On top of our shop robot's mast five small cameras look ahead, back, to both sides and up, and a laser ranger looks sideways below them. They need one cover that they can all see through, without a frame in the way, and that doesn't show shoppers the hardware.

It stands on a flat ABS cap, 1,870 mm above the floor, around an opening 86 mm square with corners rounded to 13 mm, and will be bonded there. Measured from the cap and the opening's centre, the side cameras' lenses reach 35 mm out at 85 mm height, and the upward one reaches 116 mm high. The whole robot must stay under 2.2 m. Expect wiping, knocks in the van and 0 to 40 °C. Quantity: 300 a year.

Five directions and no frame mean a one-piece transparent box. I form it from smoked optical acrylic: the tint hides the hardware, and the cameras and ranger still see through. It is formed over a raised tool, which is cheap enough for 300 a year. The box is taller than it is wide, so the sheet thins a lot: clamped 200 mm square, its 40,000 mm² must stretch to about 80,000 mm², which leaves half the thickness on average. So I start from 6 mm sheet and blow it into a bubble before the tool rises, to even out the stretch. The wall will still vary round the 2.5 mm drawn. The first covers must be measured at the foot and the upright corners, and the sheet must be thicker if they fall short. The tool sets the inside, so the room round the lenses stays as drawn.

The base is 96 mm square, so its 2.5 mm wall stands outside the 86 mm opening, with 2.5 mm of cap left inside it. The walls lean in by 2.6° to release from the tool. At the side cameras' height the inside is still 48 − 3.9 − 2.5 = 41.6 mm from the centre, 6.6 mm clear of the lenses.

The height is 130 mm, which leaves 127.5 − 116 = 11.5 mm over the upward camera and brings the robot to 2.0 m. Flat walls keep the view in front of each lens free of curvature. The upright corners are rounded to 18 mm at the base and the upper edge to 8 mm.

CAD program (FreeCAD, mm):

```python
"""Top cover."""

from math import radians, tan

import FreeCAD as App
import Part
from FreeCAD import Vector

LENGTH = 600
HEIGHT = 2000
MAST_TOP = 1870
TOP_W = 96
TOP_DRAFT = 2.6
TOP_WALL = 2.5


def panel(z, w, h, r):
    x, y = w / 2, h / 2
    up = Vector(0, 0, 1)
    return Part.Wire([
        Part.makeLine(Vector(x, r - y, z), Vector(x, y - r, z)),
        Part.makeCircle(r, Vector(x - r, y - r, z), up, 0, 90),
        Part.makeLine(Vector(x - r, y, z), Vector(r - x, y, z)),
        Part.makeCircle(r, Vector(r - x, y - r, z), up, 90, 180),
        Part.makeLine(Vector(-x, y - r, z), Vector(-x, r - y, z)),
        Part.makeCircle(r, Vector(r - x, r - y, z), up, 180, 270),
        Part.makeLine(Vector(r - x, -y, z), Vector(x - r, -y, z)),
        Part.makeCircle(r, Vector(x - r, r - y, z), up, 270, 360),
    ])


def between(part, low, high):
    """Trims the part to two heights."""
    return part.common(Part.makeBox(2 * LENGTH, 2 * LENGTH, high - low, Vector(-LENGTH, -LENGTH, low)))


def top_skin(inset):
    heights = (-8 - inset, HEIGHT - MAST_TOP - inset)
    drawn_in = [inset + z * tan(radians(TOP_DRAFT)) for z in heights]
    sections = [panel(z, TOP_W - 2 * d, TOP_W - 2 * d, 18 - d) for z, d in zip(heights, drawn_in)]
    skin = Part.makeLoft(sections, True, True)
    top_edges = [e for e in skin.Edges if e.CenterOfMass.z > heights[1] - 0.01]
    return skin.makeFillet(8 - inset, top_edges)


cover = top_skin(0).cut(top_skin(TOP_WALL))
cover = between(cover, 0, HEIGHT)

result = cover
Part.show(result)
```
